We need the foot for a floor-standing welding positioner. Two carry the machine, one under each side frame, which makes 800 a year. Measure from the floor and from the tilt axis above it.

The side frame is a steel channel standing on the foot, its lower edge 60 mm above the floor. It runs from 60 mm in front of the axis to 110 mm behind, and is 27 mm deep across the foot. An M12 bolt holds the foot to the floor 250 mm in front of the axis, another 250 mm behind. A spanner must reach both from above.

Each foot takes up to 2.1 kN at its front end if the floor is uneven. The load's centre of gravity can lie 230 mm in front of the axis with the table upright, and the machine must stand before it is bolted. Stay within 320 mm of the axis either way. Expect spatter and dust.

The channel's 60 mm height settles the section: 60 x 60 square tube with a 4 mm wall, in S235, which welds easily. On an uneven floor, 2.1 kN at the front end acts 230 mm ahead of the channel and gives 483 N m. The tube's section modulus is about 14.9 cm³, so that is 32 MPa.

The foot is 580 mm long. It reaches 290 mm forward, 60 mm past the load's centre of gravity, so the machine stands unbolted.

Both ends are sawn at 45 degrees, leaving the top 460 mm long. The top wall therefore stops 16 mm short of each bolt's centre, measured at its inner edge. Bolt and spanner go in from above through the open end, and only the bottom wall needs a hole. The holes are 14 mm, which leaves an M12 bolt 2 mm for a badly drilled floor.

Sawing and two drilled holes are the whole job before welding. Powder coating follows the weld.

CAD program (build123d, mm):

```python
"""Foot. The origin is in the middle of the tube, 30 mm above the floor and straight below the tilt axis."""

from build123d import *

FOOT = 60
FOOT_WALL = 4
FOOT_R = 6
FOOT_L = 580
ANCHOR_D, ANCHOR_Y = 14, 250  # for M12 floor bolts
HIGH = (Align.CENTER, Align.CENTER, Align.MAX)
CUT = Mode.SUBTRACT

with BuildPart() as foot:
    with BuildSketch(Plane.XZ):
        RectangleRounded(FOOT, FOOT, FOOT_R)
        RectangleRounded(FOOT - 2 * FOOT_WALL, FOOT - 2 * FOOT_WALL, FOOT_R - FOOT_WALL, mode=CUT)
    extrude(amount=FOOT_L / 2, both=True)
    with BuildSketch(Plane.YZ):  # both ends mitred at 45 degrees
        Trapezoid(FOOT_L + 2, FOOT + 2, 45)
    extrude(amount=FOOT, both=True, mode=Mode.INTERSECT)
    with Locations((0, -ANCHOR_Y, 0), (0, ANCHOR_Y, 0)):
        Cylinder(ANCHOR_D / 2, FOOT, align=HIGH, mode=CUT)

result = foot.part
```
